- Bearing for a toy robot's arm, which a child turns by hand, all the way round.
- Datum: outer face of the body wall, on the arm's axis. The wall is 2 mm thick, with a 15.3 mm square hole split between two body shells.
- Arm peg: 6.8 mm across, ending 5.6 mm inside the datum. There a 9 mm washer and a screw hold it.
- A rubber O-ring, 6.5 mm bore and 2.5 mm cord, sits round the peg and must be squeezed by about 15% to hold the arm's pose.
- Worst load: 410 N along the axis, outward, from a 67 N pull at the claw.
- The part must not turn with the arm.
- 200,000 needed a year, two per robot.

The 410 N decides the form: a disc behind the wall, too large for the hole. It is 28 mm across and 3.2 mm thick, and spreads the load round the 15.3 mm opening. The weakest ring, at the washer's edge, is 2.6 mm thick: 410 / (π × 9 × 2.6) = 5.6 MPa in shear.

A 15 mm square on the disc fills the hole and stops the bearing from turning. It ends 0.15 mm below the wall's face, to keep it clear of the arm.

The ring's seat opens outward and is 11.1 mm across. That leaves 2.15 mm beside the peg for a 2.5 mm cord, a squeeze of 14%. Its mouth flares so that the ring slips in. Behind it the bore is 7.05 mm and guides the peg.

ABS is strong enough at these stresses. Injection moulding forms disc, square and stepped bore in one straight pull.

CAD program (FreeCAD, mm):

```python
"""Shoulder flange. The arm turns in it, on the ring in its mouth. Its square lies in the body's wall, and its disc behind that wall."""

import math
import FreeCAD as App
import Part
from FreeCAD import Vector

WALL = 2
DRAFT = 1
PEG_D = 6.8
PEG_PLAY = 0.25
RING_GAP = 2.15
RING_ROOM = 2.9
FLANGE_D, FLANGE_T, FLANGE_SQUARE, FLANGE_PLAY = 28, 3.2, 15, 0.15
FLANGE_FACE = WALL + 2 * FLANGE_PLAY
PEG_L = FLANGE_FACE + FLANGE_T + 0.1


def tan(degrees):
    return math.tan(math.radians(degrees))


def rounded_rectangle(w, h, r, z):
    """A w x h outline at height z, with corners of radius r."""
    x, y = w / 2 - r, h / 2 - r
    centres = [(x, y), (-x, y), (-x, -y), (x, -y)]
    arcs = [Part.makeCircle(r, Vector(cx, cy, z), Vector(0, 0, 1), 90 * i, 90 * i + 90) for i, (cx, cy) in enumerate(centres)]
    edges = []
    for i, arc in enumerate(arcs):
        edges.append(Part.makeLine(arcs[i - 1].Vertexes[-1].Point, arc.Vertexes[0].Point))
        edges.append(arc)
    return Part.Wire(edges)


def block(w, h, z0, z1, r, draft=DRAFT):
    """A drafted pad, rib or pocket: w x h at z0, narrowing toward z1."""
    inset = abs(z1 - z0) * tan(draft)
    root = rounded_rectangle(w, h, r, z0)
    tip = rounded_rectangle(w - 2 * inset, h - 2 * inset, r - inset, z1)
    return Part.makeLoft([root, tip], True, True)


def post(d, z0, z1, draft=DRAFT):
    """A drafted boss or well: d across at its tip z1, growing toward its root z0."""
    return Part.makeCone(d / 2 + (z1 - z0) * tan(draft), d / 2, z1 - z0, Vector(0, 0, z0))


flange = post(FLANGE_D, -FLANGE_FACE - FLANGE_T, -FLANGE_FACE)
flange = flange.makeChamfer(0.6, [e for e in flange.Edges if e.CenterOfMass.z > -FLANGE_FACE - 0.01])
flange = flange.fuse(block(FLANGE_SQUARE, FLANGE_SQUARE, -FLANGE_FACE, -FLANGE_PLAY, r=1)).removeSplitter()

bore, seat = (PEG_D + PEG_PLAY) / 2, PEG_D / 2 + RING_GAP
points = [(0, 0), (0, -PEG_L), (bore, -PEG_L), (bore, -RING_ROOM - 0.3), (bore + 0.3, -RING_ROOM), (seat, -RING_ROOM), (seat, -1), (seat + 0.45, 0), (0, 0)]
profile = Part.Face(Part.makePolygon([Vector(x, 0, z) for x, z in points]))
flange = flange.cut(profile.revolve(Vector(0, 0, 0), Vector(0, 0, 1), 360))

result = flange
Part.show(result)
```
